One bracket must hold the fixed end of a ball screw and its servo in line. Datum: screw axis, with z = 0 at the bearing end, rising toward the motor.

- Bearings: a pair 47 mm in diameter and 28 long, from z = 0, clamped by a cover with four M6 screws on a 52 mm square.
- Coupling: 55 mm in diameter, z = 55 to 121; its clamping screws, at z = 66 and 110, lie 17.5 mm off the axis and are tightened from the side opposite the seat.
- Servo: flange 130 square at z = 135, pilot 110 x 5, four M8 on a 145 circle.
- Seat: flat, 66 mm from the axis, with M8 threads 52 mm either side at z = 15 and 70. Two pins touch the bracket's side, 65 mm from the axis.

Thrust is 4 kN, 12 kN at the servo's peak. It rides on a moving gantry. 160 a year.

Bearings and motor must share one axis, so I bore both seats in a single block of 6061 rather than stack plates. The block is 130 wide like the motor flange, which also puts its side against the pins.

The bearing bore is 27.8 mm deep, so the 28 mm pair stands 0.2 mm proud and the cover really clamps it. Behind it an 8 mm shoulder with a 40 mm opening takes the thrust: 12 kN on 478 mm² is 25 MPa. A 70 mm chamber gives the coupling 7.5 mm all round, and two 12 mm side holes admit the key to its screws.

Six M8 seat bolts sit in deep counterbores that leave 60 mm of grip. At 12 kN, acting 66 mm above the seat, the most loaded bolt sees about 4 kN, under its preload. Friction sets their number: at 17 kN of preload each and a coefficient of 0.15, bolts in the seat's four threads alone would hold about 10 kN, 2 kN short of the servo's peak, while six hold about 15 kN. The third pair, at z = 42, needs two more M8 threads in the seat, 52 mm either side, which I ask of the seat's designer. Until they are cut, the drive's torque must be capped at twice its rating: that is 8 kN, and leaves four bolts a reserve of a quarter. Seats have lead-in chamfers, and the block stays uncoated.

The model, in FreeCAD:

```python
"""Motor bracket. Holds the fixed bearings and the motor of a screw on its z axis; its foot looks to +x."""

import math
import FreeCAD as App
import Part
from FreeCAD import Vector

PITCH = {3: 0.5, 4: 0.7, 5: 0.8, 6: 1, 8: 1.25, 10: 1.5, 16: 2, 20: 2.5}
CLEAR = {3: 3.4, 4: 4.5, 5: 5.5, 6: 6.6, 8: 9, 10: 11}
SINK = {5: (10, 6), 6: (11, 7), 8: (15, 9), 10: (18, 11)}
LEAD_IN = 0.8  # chamfer at the mouth of each seat
SERVO = 130
SERVO_PILOT = 110
SERVO_PCD = 145
PAIR_D = 47
PAIR_W = 28
BRACKET_L, BRACKET_AXIS, BRACKET_ROOM, BRACKET_NECK, BRACKET_GRIP = 135, 66, 70, (40, 8), 60
BRACKET_BOLTS = [(y, z) for y in (-52, 52) for z in (15, 42, 70)]  # with the pair at 42, friction holds the servo's peak thrust
COUPLING_SCREWS = (66, 110)
KEY_HOLE = 12
CLAMP_Y = 17.5
COVER_SCREWS = 52
NIP = 0.2
LEFT = Vector(-1, 0, 0)
DOWN = Vector(0, 0, -1)
UP = Vector(0, 0, 1)


def about(size, middle=0):
    return middle - size / 2, middle + size / 2


def row(pitch, count):
    return [pitch * (k - (count - 1) / 2) for k in range(count)]


def grid(a, b, count_a=2, count_b=2):
    return [(u, v) for u in row(a, count_a) for v in row(b, count_b)]


def ring(d, angles=(45, 135, 225, 315)):
    return [(d / 2 * math.cos(math.radians(a)), d / 2 * math.sin(math.radians(a))) for a in angles]


def block(x, y, z):
    return Part.makeBox(*(abs(b - a) for a, b in (x, y, z)), Vector(min(x), min(y), min(z)))


def disc(d, z0, z1):
    return Part.makeCylinder(d / 2, z1 - z0, Vector(0, 0, z0))


def drill(points, way, d, depth):
    """Holes in a face that looks toward way."""
    return [Part.makeCylinder(d / 2, depth, Vector(*p), -way) for p in points]


def seat(point, way, d, depth):
    """A bore that takes a bearing, pilot or shaft, with its lead-in."""
    lead_in = Part.makeCone(d / 2 + LEAD_IN, d / 2, LEAD_IN, Vector(*point), -way)
    return drill([point], way, d, depth) + [lead_in]


def tap(points, way, m, depth):
    """Blind threads, drilled three pitches deeper."""
    return drill(points, way, m, depth) + drill(points, way, round(m - PITCH[m] + 0.001, 1), depth + 3 * PITCH[m])


def sink(points, way, m, thickness, deep=None):
    """Counterbored holes for socket cap screws."""
    return drill(points, way, CLEAR[m], thickness) + drill(points, way, SINK[m][0], deep or SINK[m][1])


outer, room = -SERVO / 2, PAIR_W + BRACKET_NECK[1]
bracket = block((outer, BRACKET_AXIS), about(SERVO), (NIP, BRACKET_L))

cuts = seat((0, 0, NIP), DOWN, PAIR_D, PAIR_W - NIP)
cuts.append(disc(BRACKET_NECK[0], PAIR_W, room))
cuts.append(disc(BRACKET_ROOM, room, BRACKET_L))
cuts += seat((0, 0, BRACKET_L), UP, SERVO_PILOT, 6)
cuts += tap([(x, y, BRACKET_L) for x, y in ring(SERVO_PCD)], UP, 8, 16)
cuts += tap([(x, y, NIP) for x, y in grid(COVER_SCREWS, COVER_SCREWS)], DOWN, 6, 14)
cuts += sink([(outer, y, z) for y, z in BRACKET_BOLTS], LEFT, 8, BRACKET_AXIS - outer, BRACKET_AXIS - outer - BRACKET_GRIP)
cuts += drill([(outer, CLAMP_Y, z) for z in COUPLING_SCREWS], LEFT, KEY_HOLE, -outer)  # for the key to the coupling's clamps

for tool in cuts:
    bracket = bracket.cut(tool)

result = bracket.removeSplitter()
Part.show(result)
```
